Housing for the far end of a belt-driven curtain track, where the belt turns back. Datum: the wheel's axis and the rail's underside; the rail leaves toward -y. Sizes in mm.

- Rail: 31 x 23 outside, 7.4 slot below. Its end must be free to stand 44.5 to 50.5 from the axis, so that the belt can be tightened.
- Belt: 10 wide, centred at height 12, back at radius 12.7, teeth 1.2 high. It must not jump. The closed loop enters from the rail's side, the wheel from below.
- Upper bearing: 13 x 4, from height 18.2.
- Cover from below, four 2.9 mm thread-forming screws at (±17.6, 14.1) and (±17.6, -16.6).
- Clamp plate: 16 x 12 x 1.5, screwed against the rail's underside at y -57.5. It holds up to 246 N of belt load.
- Runners 14.5 wide over their 9 mm rollers, with a stem 5.6 wide and 16 long, and 13 mm square nuts must enter the rail here.
- Ceiling at 25.5.
- 50,000 a year.

The housing is seen in the room and combines a rail socket, a bearing seat and screw bosses, so it is moulded in PC-ABS. One slide forms the socket.

Walls are 2 mm and the roof 1.8 mm. Inside the 38 mm wide neck, ribs centre the rail and stop its end at 44.5 mm. From there the housing can be drawn outward.

The clamp lies in a window in the neck's floor and bears on the rail itself, so its screw squeezes no plastic. The belt's load enters the window's edge. With the slot and the clamp's rounded corners taken out, about 10 mm² of that edge bears, so 246 N gives about 25 MPa.

A curved guide wall stands about 0.5 mm behind the belt, so a 1.2 mm tooth cannot climb out. It hangs from the roof, as do the bearing seat and the four bosses. None of them stands in the loop's path: the guide and the bosses lie outside the belt, and the seat ends 1.2 mm above it.

A window 16 x 14.5 mm in the neck's floor lets runners and nuts in; the rail-side end of a runner's 16 mm stem needs the 7.4 mm slot that runs into it. A small relief in the end wall clears the cover's gate mark.

The part in build123d (millimetres):

```python
"""Idler body. The wheel's axis stands at y = -8.5 and the rail's underside at z = 94; the rail leaves toward -y."""

import math
from build123d import *

DRAFT = 1
LONG_DRAFT = 0.5
ROOT_R = 0.8
LARGE_PILOT = 2.3
END_PLAY = 0.3
CASE_W = 50
CASE_L = 65
CASE_R = 7
CASE_WALL = 2
GATE_W = 5
GATE_ROOM = 0.4  # added to the play beside an edge gate
OUT = (0, -8.5)  # the wheel's axis
B695 = (5, 13, 4, 7.6)
HEAD_TOP, ROOF_T, HEAD_SWELL = 119, 1.8, 0.1
ROOF_Z = HEAD_TOP - ROOF_T
NECK_W, NECK_Z, NECK_END, NECK_BORE = 38, 92, -77, 34
NECK_ROOT = -CASE_L / 2 + CASE_WALL
NECK_WINDOW = (16, -52, -37.5)  # width, front and back; runners and nuts go in here
NECK_RIBS = ((101, NECK_END + 5), (109, NECK_END))  # height and front end of each rib
GUARD_T = 1.5
GUARD_TOP = 99.5
SEAT_XS, SEAT_PLAY = (11, 14), 0.15  # ribs under and over the rail
CLAMP_YS = (-63, -66)
CLAMP_W = 16
CLAMP_L = 12
COVER_PLAY = 0.3
HEAD_SCREWS = [(sx * 17.6, sy * 25.1) for sx in (-1, 1) for sy in (-1, 1)]
IDLER_END, IDLER_GATE_X = 13, 8
IDLER_SCREWS = [(x, y + IDLER_END - CASE_L / 2 if y > 0 else y) for x, y in HEAD_SCREWS]
CUP_H = 4.2
GUIDE_R, GUIDE_T, GUIDE_Z = 13.05, 1.3, 99.5  # so close behind the belt that no tooth can jump
LOW_BEARING_Z, TOP_BEARING_Z, SEAT_WALL = 94, 112.2, 1.7
RAIL_W = 31
RAIL_H = 23
RAIL_Z = 94
RAIL_WALL = 1.2
RAIL_SLOT = 7.4
RAIL_TOP = RAIL_Z + RAIL_H
RAIL_START = -53


def oblong(width, length, radius=0, at=(0, 0)):
    with BuildSketch(mode=Mode.PRIVATE) as outline:
        with Locations(at):
            RectangleRounded(width, length, radius) if radius else Rectangle(width, length)
    return outline.sketch


def between(x0, x1, y0, y1, radius=0):
    return oblong(abs(x1 - x0), abs(y1 - y0), radius, ((x0 + x1) / 2, (y0 + y1) / 2))


def polygon(points):
    face = Face(Wire.make_polygon(points))
    return face if face.normal_at().Z > 0 else Face(Wire.make_polygon(points[::-1]))


def sector(inner, outer, start, end, about=(0, 0)):
    with BuildSketch(mode=Mode.PRIVATE) as outline:
        with BuildLine():
            arcs = [CenterArc(about, radius, start, end - start) for radius in (outer, inner)]
            Line(arcs[0] @ 1, arcs[1] @ 1)
            Line(arcs[1] @ 0, arcs[0] @ 0)
        make_face()
    return outline.sketch


def prism(outline, z0, z1, draft=DRAFT, on=Plane.XY):
    """A sketch drawn from z0 to z1 of the plane; it narrows by the draft on its way."""
    face = outline.faces()[0]
    face = face if face.normal_at().Z > 0 else -face
    solid = Solid.extrude(face, (0, 0, abs(z1 - z0)))
    if draft:
        solid = solid.draft([wall for wall in solid.faces() if abs(wall.normal_at().Z) < 0.5], Plane.XY, draft)
    return on.location * Pos(0, 0, z0) * (solid if z1 > z0 else solid.mirror(Plane.XY))


def pad(outline, z0, z1, draft=DRAFT, on=Plane.XY, mode=Mode.ADD):
    add(prism(outline, z0, z1, draft, on), mode=mode)


def pocket(outline, z0, z1, draft=DRAFT, on=Plane.XY):
    pad(outline, z0, z1, draft, on, Mode.SUBTRACT)


def boss(places, d, z0, z1, draft=DRAFT, on=Plane.XY, mode=Mode.ADD):
    """Round bosses, d across at z0, that narrow by the draft toward z1."""
    height = abs(z1 - z0)
    for x, y in places:
        base = Plane(on.from_local_coords((x, y, z0)), x_dir=on.x_dir, z_dir=on.z_dir * (1 if z1 > z0 else -1))
        tip = d / 2 - height * math.tan(math.radians(draft))
        add(Solid.make_cone(d / 2, tip, height, base) if draft else Solid.make_cylinder(d / 2, height, base), mode=mode)


def bore(places, d, z0, z1, draft=0, on=Plane.XY):
    boss(places, d, z0, z1, draft, on, Mode.SUBTRACT)


def rims(part, z):
    return part.edges().filter_by_position(Axis.Z, z - 0.001, z + 0.001).filter_by(lambda e: e.bounding_box().size.Z < 0.001)


def basin(outline, z0, z1, draft=DRAFT, radius=ROOT_R):
    """The room of a pocket whose walls meet its floor, at z1, in a radius."""
    room = prism(outline, z0, z1, draft)
    return room.fillet(radius, rims(room, z1))


def rooted(outline, z0, z1, draft=DRAFT):
    """A wall or boss that stands on z0 with a radius round its root."""
    wall = prism(outline, z0, z1, draft)
    box, under = wall.bounding_box(), z0 - math.copysign(1, z1 - z0)
    floor = prism(between(box.min.X - 2, box.max.X + 2, box.min.Y - 2, box.max.Y + 2), z0, under, 0)
    both = wall.fuse(floor)
    return both.fillet(ROOT_R, rims(both, z0).filter_by(lambda edge: edge.distance_to(wall) < 0.001)).cut(floor)


def disc(d, at):
    return Face(Wire.make_circle(d / 2, Plane(at)))


def lead_in(places, d, z, way=-1, size=0.3):
    """The chamfered mouth of a bore that starts at z."""
    bore(places, d + 2 * size, z, z + way * 1.5 * size, 45)


def bearing_seat(size, mouth, floor):
    """On the wheel's axis; its draft gives the outer ring a light press, and the next piece shuts the bearing in."""
    bore([OUT], size[1], mouth, floor, LONG_DRAFT)
    lead_in([OUT], size[1], mouth, math.copysign(1, floor - mouth))


ALONG = Plane.XZ  # sketches across the rail; its z is -y
SIDE = Plane.YZ  # sketches along the rail; its z is x


def neck_bore():
    """The room for the rail's end, drawn out toward -y."""
    return prism(between(-NECK_BORE / 2, NECK_BORE / 2, RAIL_Z - 0.45, RAIL_TOP + 0.4, 0.5), -NECK_END, -NECK_ROOT - 0.6, LONG_DRAFT, ALONG)


def neck_opening():
    """The window in the neck's floor and the slot that leads to it."""
    with BuildSketch(mode=Mode.PRIVATE) as outline:
        add(between(-NECK_WINDOW[0] / 2, NECK_WINDOW[0] / 2, *NECK_WINDOW[1:], 0.5))
        add(between(-RAIL_SLOT / 2, RAIL_SLOT / 2, NECK_END - 1, NECK_WINDOW[1] + 1))
    return prism(outline.sketch, NECK_Z, RAIL_Z)


def clamp_pocket(k, play, top):
    return prism(oblong(CLAMP_W + 0.8, CLAMP_L + play, 0.3, (0, CLAMP_YS[k])), NECK_Z, top)


def clamp_window():
    """The idler's clamp lies in it and bears on the rail itself: the belt's pull goes into its edge, and no plastic is squeezed."""
    return clamp_pocket(1, 0.2, RAIL_Z)


def neck_features():
    root = NECK_ROOT + 0.6
    pad(between(-NECK_W / 2, NECK_W / 2, NECK_END - 0.1, NECK_ROOT), NECK_Z, HEAD_TOP, LONG_DRAFT)
    pocket(between(-NECK_W, NECK_W, NECK_END - 1, NECK_END + 0.2), NECK_Z, HEAD_TOP, 0)
    add(neck_bore(), mode=Mode.SUBTRACT)
    for side in (-1, 1):
        for z, front in NECK_RIBS:  # ribs that centre the rail and stop its end
            pad(between(side * (RAIL_W / 2 - RAIL_WALL - 0.5), side * (NECK_BORE / 2 + 1.2), z - 1.1, z + 1.1), -root, -front, LONG_DRAFT, ALONG)
            pocket(between(0, side * (RAIL_W / 2 + 0.3), z - 2, z + 2), -NECK_END, -RAIL_START, LONG_DRAFT, ALONG)
        guard = between(side * NECK_WINDOW[0] / 2, side * (NECK_WINDOW[0] / 2 + GUARD_T), NECK_Z + 0.5, GUARD_TOP)
        pad(guard, -root, -RAIL_START, LONG_DRAFT, ALONG)  # low wall beside the window
        inner_seat = (RAIL_SLOT / 2, RAIL_SLOT / 2 + 3)
        for xs, z, depth in ((inner_seat, RAIL_Z, -0.6), (SEAT_XS, RAIL_Z, -0.6), (SEAT_XS, RAIL_TOP + SEAT_PLAY, 0.6)):  # the rail's seats, with lead-ins
            seat = polygon([(NECK_END + 0.5, z + depth), (NECK_END + 2.5, z), (root, z), (root, z + depth)])
            pad(seat, side * xs[0], side * xs[1], 0, SIDE)
    add(neck_opening(), mode=Mode.SUBTRACT)


def wheel_room(screws, screw_z, ribs):
    """Guide wall with its ribs, bearing seat and screw bosses under the roof; nothing stands inside the belt's loop."""
    for angle, reach in ribs:
        add(rooted(Pos(*OUT) * Rot(0, 0, angle) * between(GUIDE_R + 1, reach, -0.7, 0.7), ROOF_Z, GUIDE_Z + 4, LONG_DRAFT))
    with BuildSketch(mode=Mode.PRIVATE) as guide:
        add(sector(GUIDE_R, GUIDE_R + GUIDE_T + 0.2, 0, 180, OUT))
        add([between(side * GUIDE_R, side * (GUIDE_R + GUIDE_T + 0.2), OUT[1], OUT[1] - 12) for side in (-1, 1)])
    add(rooted(guide.sketch, ROOF_Z, GUIDE_Z, LONG_DRAFT))
    add(rooted(disc(B695[1] + 2 * SEAT_WALL, OUT), ROOF_Z, TOP_BEARING_Z))
    bearing_seat(B695, TOP_BEARING_Z, TOP_BEARING_Z + B695[2] + END_PLAY)
    bore([OUT], B695[1] - 3, TOP_BEARING_Z + B695[2], ROOF_Z)
    add([rooted(disc(6.4, screw), ROOF_Z, screw_z, LONG_DRAFT) for screw in screws])
    bore(screws, LARGE_PILOT, screw_z, screw_z + 9.5, LONG_DRAFT)
    bore(screws, 3.6, HEAD_TOP, screw_z + 11, LONG_DRAFT)


def idler_outline(inset=0):
    return between(inset - CASE_W / 2, CASE_W / 2 - inset, inset - CASE_L / 2, IDLER_END - inset, CASE_R - inset)


def idler_room():
    return basin(idler_outline(CASE_WALL), NECK_Z, ROOF_Z, LONG_DRAFT)


with BuildPart() as idler:
    pad(idler_outline(-HEAD_SWELL), NECK_Z, HEAD_TOP, LONG_DRAFT)
    neck_features()
    add(clamp_window(), mode=Mode.SUBTRACT)
    add(idler_room(), mode=Mode.SUBTRACT)
    relief = oblong(GATE_W, 2 * (GATE_ROOM + COVER_PLAY), 0.3, (IDLER_GATE_X, IDLER_END - CASE_WALL - COVER_PLAY))
    pocket(relief, NECK_Z, LOW_BEARING_Z)  # clears the gate's mark on the cover's edge
    wheel_room(IDLER_SCREWS, NECK_Z + CUP_H, ((0, 23.6), (90, 20.1), (180, 23.6)))

result = idler.part
```
